Frame of an air-cooled spindle motor: it holds the stator, centres both bearing housings and carries about 100 W of stator heat to the air.

- Datum: front face; distances run backwards. The rear face is at 149 mm.
- Outer shell, steel: bore 75.00, with a step facing backwards at 146 mm and a bore of 76.5 behind it. About 14 l/s of air must flow lengthwise inside it, through at least 600 mm².
- Stator: steel, 60.07 across, from 31.5 to 113.5 mm, pushed in from behind. Its taped end turns are 57.6 across.
- Front housing: spigot 58.99 across, 8.5 long. Rear housing: 60.99 across, 6 long.
- Each housing has four M4 screws on radius 34, at 0, 90, 180 and 270°, reaching 7.5 mm in.
- Front bearing load 428 N sideways. Working warmth about 40 K over the room.
- Yearly need: 5,000.

Heat and a constant ribbed section both point to extruded 6063-T6, and the volume carries the die. The tube is 65 outside, 2.5 mm thick round the stator.

Eight ribs are 3.5 wide. Four are 8 wide, so that the M4 threads fit inside them. Together they leave just under 800 mm² for air. The rib roots have 1 mm radii.

The tips are turned to 75.04, which is 0.04 tight in the shell. The last 3 mm stays at 76.2 as a stop for the shell's step.

Inside, the 60.00 bore grips the stator by 0.07. Heating the frame by 130 K would open it 0.18 mm if free, so the stator drops in. A 58.5 neck lets the taped end turns through and stops the stack. Registers of 59 and 61, each 9 deep, centre the housings with 0.01 play. They are finished after shrinking, because the fits distort them.

CAD program (CadQuery, mm):

```python
"""Carrier. The stator seats on its neck, and a register at each end centres a housing; the air ducts lie between its ribs.
The front face is at z = 0, and backwards is -z."""

from math import cos, hypot, radians, sin
import cadquery as cq

SHRINK = 0.04
EDGE, SMALL_EDGE, LEAD_IN = 0.5, 0.3, 2
UNDERCUT = 0.6
UNDERCUT_W = 2
PITCH = {3: 0.5, 4: 0.7}
BODY_D = 80
SHELL_BORE = 75
RIBS, RIB_W, RIB_ROOT = 12, 3.5, 1
SCREW_R, SCREW_ANGLES = 34, (0, 90, 180, 270)
CARRIER_L, CARRIER_TUBE, SCREW_RIB_W, CARRIER_TAP = 149, 65, 8, 11
STOP_D, STOP_L, STOP_RELIEF = 76.2, 3, 3  # the ribs' rear ends seat on the shell's step
FRONT_REGISTER, REAR_REGISTER, REGISTER_L, CARRIER_NECK = 59, 61, 9, 58.5
SPIGOT_L = 8.5
STATOR_D = 60
CUFF = 3
HEAD_L = 17
HEAD_GAP = 3
STACK_DEPTH = SPIGOT_L + HEAD_GAP + HEAD_L + CUFF  # behind the carrier's front face


def polar(r, angle):
    return r * cos(radians(angle)), r * sin(radians(angle))


def turned(*rows):
    """A turned piece from the (diameter, z) corners of its half section."""
    points = [(d / 2, z) for d, z in rows]
    return cq.Workplane("XZ").polyline(points).close().revolve(360, (0, 0, 0), (0, 1, 0))


def drill_depth(size, depth):
    """The full-diameter depth of the core hole under a thread of this depth."""
    return depth + 2.5 * PITCH[size]


def tapped(size, depth):
    """The cutter for a blind tapped hole, with its core hole and drill point."""
    core, floor = size - PITCH[size], -drill_depth(size, depth)
    return turned((0, 0), (size, 0), (size, -depth), (core, -depth), (core, floor), (0, floor - 0.3 * core))


def ribs(count, width):
    """Evenly spaced ribs, rooted inside the tube and running out past the tips."""
    return (
        cq.Workplane("XY")
        .polarArray(STOP_D / 2, 0, 360, count)
        .rect(20, width)
        .extrude(-CARRIER_L)
    )


tips, stop, seat, register = SHELL_BORE + SHRINK, STOP_L - CARRIER_L, -STACK_DEPTH, REGISTER_L - CARRIER_L

# the ribbed blank, filleted at the ribs' roots
carrier = (
    cq.Workplane("XY")
    .circle(CARRIER_TUBE / 2)
    .extrude(-CARRIER_L)
    .union(ribs(RIBS, RIB_W))
    .union(ribs(len(SCREW_ANGLES), SCREW_RIB_W))
    .intersect(cq.Workplane("XY").circle(STOP_D / 2).extrude(-CARRIER_L))
)
carrier = (
    carrier.edges("|Z")
    .filter(lambda e: abs(hypot(e.Center().x, e.Center().y) - CARRIER_TUBE / 2) < 0.01)
    .fillet(RIB_ROOT)
)

# the rib tips, turned down in front of the stop
carrier = carrier.cut(turned(
    (tips - 2 * SMALL_EDGE, 0), (tips, -LEAD_IN / 2), (tips, stop + STOP_RELIEF), (tips - UNDERCUT, stop + STOP_RELIEF), (tips - UNDERCUT, stop),
    (BODY_D, stop), (BODY_D, 0)))

# the bore, with its registers and the stator's seat
carrier = carrier.cut(turned(
    (0, 0), (FRONT_REGISTER + 2 * EDGE, 0), (FRONT_REGISTER, -EDGE), (FRONT_REGISTER, -REGISTER_L), (CARRIER_NECK, -REGISTER_L - LEAD_IN),
    (CARRIER_NECK, seat), (STATOR_D + UNDERCUT, seat), (STATOR_D + UNDERCUT, seat - UNDERCUT_W), (STATOR_D, seat - UNDERCUT_W),
    (STATOR_D, register + LEAD_IN), (REAR_REGISTER, register), (REAR_REGISTER, EDGE - CARRIER_L),
    (REAR_REGISTER + 2 * EDGE, -CARRIER_L), (0, -CARRIER_L)))

# tapped holes in both end faces
front_hole = tapped(4, CARRIER_TAP)
rear_hole = front_hole.mirror("XY")
for angle in SCREW_ANGLES:
    x, y = polar(SCREW_R, angle)
    carrier = carrier.cut(front_hole.translate((x, y, 0))).cut(rear_hole.translate((x, y, -CARRIER_L)))

result = carrier
```
